Each robot wears two of these wet cleaning pads, side by side, which makes 400,000 a year before spares.

A pad hangs under a stiff disc 127 mm in diameter. A hook ring, 40 to 113 mm in diameter, holds it, and a collar 36 mm in diameter on the disc's centre places it. In use the hook ring's face runs 4.2 mm above the floor. Water drips through slots in the disc, 58 to 61 mm from the axis.

The two axes are 134 mm apart, and the unwashed line between the pads should be as thin as possible without the pads catching each other. At skirting boards the pad should touch before the disc does.

It turns at up to 180 rpm under 3 to 5 N, the opposite way to its neighbour, on tiles and wood. Users peel it off and machine-wash it.

Microfibre with a loop backing holds water, picks up fine dirt and goes in the wash. It comes as sheet, so the pad is die-cut.

The axes' spacing sets the size. The looped edge is a ring of 72 scallops between radii of 65.6 and 66.8 mm, so two crests that meet on centred pads pass with 134 - 133.6 = 0.4 mm between them. The centre holes let each pad sit 0.3 mm off its axis, so at worst the crests overlap by 0.6 - 0.4 = 0.2 mm. As the pads turn opposite ways, both edges run the same way where they meet, and the soft loops brush each other lightly instead of catching. The edge stands 2.1 to 3.3 mm outside the disc, so a soft rim meets the skirting board first.

The pad is 5 mm thick. Under a hook face 4.2 mm above the floor, that squeezes it by 0.8 mm and keeps it in touch on slightly uneven tiles. The centre hole is 36.6 mm, 0.3 mm clear of the collar all round, so a wet pad goes on centred without a struggle. The slots' water lands on the pad 5 to 8 mm inside its edge.

The part in build123d (millimetres):

```python
"""Mop pad."""

from functools import cache
from math import cos, radians, sin
from build123d import *

def polar(r, angle, centre=(0, 0)):
    return (centre[0] + r * cos(radians(angle)), centre[1] + r * sin(radians(angle)))


PAD_R = 66.5
PAD_T = 5
PAD_HOLE = 36
PAD_LOOPS = 72


def pad_edge():
    """The looped edge, as scallops: the start and the crest of each."""
    return [(polar(PAD_R - 0.9, 360 * k / PAD_LOOPS), polar(PAD_R + 0.3, 360 * (k + 0.5) / PAD_LOOPS)) for k in range(PAD_LOOPS)]


@cache
def make_mop_pad():
    loops = pad_edge()
    with BuildPart() as pad:
        with BuildSketch():
            with BuildLine():
                for (start, crest), (end, _) in zip(loops, loops[1:] + loops[:1]):
                    ThreePointArc(start, crest, end)
            make_face()
            Circle(PAD_HOLE / 2 + 0.3, mode=Mode.SUBTRACT)
        extrude(amount=PAD_T)
    return pad.part


result = make_mop_pad()
```
